A spring-loaded frame presses a liquid cold plate onto a server processor. Datum: centre of the cold plate's roof; x is the long way.

- Roof: flat over about 80 x 43 mm, but sunk where x > 23 and y > 13, and half-turned.
- Six spring cups pull down with up to 170 N each at (±52, ±25) and (0, ±43). Each has an 8.95 mm seat and a 9.5 mm flange with a 45° underside, to lie flush on top.
- Hose ports and clamps stand above roof level. Keep out of a 10 mm radius round (33, 27), and of the areas x 10 to 20, y 30 to 38 and x 44 to 55, y 32 to 40, all repeated half-turned.
- Room: 130 x 110 mm, and 6 mm above the roof.
- The technician also lifts the cold plate by it.
- Dry air. Quantity: 4,000 a year.

The keep-outs bound the outline. An oval middle bears on the roof, and a 10 mm bar at each end carries two corner cups. Each middle cup hangs on a hooked arm, which starts on the side clear of the keep-outs. The whole is the same when turned half round.

The arm sets the material. Where it is 9.5 mm wide, the cup's 170 N acts about 13 mm off in bending and 20 mm off in twist. In 3 mm plate that is near 155 and 150 MPa, or about 300 MPa combined, with more at the inside corners. Mild steel would yield, so I use 42CrMo4 tempered to about 30 HRC.

Flat plate suits laser cutting at this number. The holes are reamed to 8.9 mm for a press fit and countersunk so that the flanges lie flush. Eyes 11 mm across leave a web round them, and powder coat keeps rust off.

CAD program (OpenSCAD, mm):

```openscad
// Frame.

$fn = 96;
eps = 0.01;

corner_x = 52; // SP5 six-screw pattern to the nearest millimetre
corner_y = 25;
middle_y = 43;
mounts = [[0, middle_y], [0, -middle_y], [-corner_x, corner_y], [corner_x, -corner_y],
          [-corner_x, -corner_y], [corner_x, corner_y]]; // in the order of tightening
frame_t = 3;
bar_w = 10;
eye_d = 11; // eyes a little wider than the bars leave a web round the cups
eye_blend = 1.5;
bar_in = corner_x - bar_w / 2;
bar_out = corner_x + bar_w / 2;
neck_y = 3;
body_y = 15;
hook_in = -15.5;
hook_out = -25;
hook_w = 5;
hook_low = middle_y - hook_w / 2;
hook_high = middle_y + hook_w / 2;
// [x, y, corner radius]
frame_half = [[bar_out, corner_y, 0], [bar_in, corner_y, 0], [bar_in, neck_y, 2.5], [27, body_y, 30], [-5, body_y, 2],
              [hook_in, 27, 9.5], [hook_in, hook_low, 9.5], [0, hook_low, 0], [0, hook_high, 0], [hook_out, hook_high, 17],
              [hook_out, 17, 8], [-bar_in, neck_y, 2.5], [-bar_in, corner_y, 0], [-bar_out, corner_y, 0]];
flange_d = 9.5;
cup_hole = 8.9;
flange_land = 0.15;
sink_d = flange_d + 2 * flange_land;
sink_h = (sink_d - cup_hole) / 2; // 90 degree countersink
arc_steps = 24;

corners = concat(frame_half, [for (c = frame_half) [-c[0], -c[1], c[2]]]);

function xy(c) = [c[0], c[1]];
function unit(v) = v / norm(v);

// Points of the arc that rounds corner p between its neighbours a and b
function round_corner(a, p, b, r) =
    r == 0 ? [p] :
    let (
        u = unit(a - p),
        v = unit(b - p),
        angle = acos(u * v),
        centre = p + unit(u + v) * r / sin(angle / 2),
        from = p + u * r / tan(angle / 2) - centre,
        start = atan2(from[1], from[0]),
        sweep = sign(cross(v, u)) * (180 - angle)
    )
    [for (i = [0:arc_steps])
        let (t = start + sweep * i / arc_steps)
        centre + r * [cos(t), sin(t)]];

module frame_outline() {
    n = len(corners);
    polygon([for (i = [0:n - 1])
        each round_corner(xy(corners[(i + n - 1) % n]), xy(corners[i]),
                          xy(corners[(i + 1) % n]), corners[i][2])]);
}

module eyes() {
    for (m = mounts)
        translate(m) circle(d = eye_d);
}

module cup_cutter() {
    translate([0, 0, -eps])
        cylinder(h = frame_t + 2 * eps, d = cup_hole);
    translate([0, 0, frame_t - sink_h])
        cylinder(h = sink_h + eps, d1 = cup_hole, d2 = sink_d + 2 * eps);
}

module frame() {
    difference() {
        linear_extrude(height = frame_t)
            // blend the eyes into the bars
            offset(r = -eye_blend) offset(delta = eye_blend)
                union() {
                    frame_outline();
                    eyes();
                }
        for (m = mounts)
            translate(m) cup_cutter();
    }
}

frame();
```
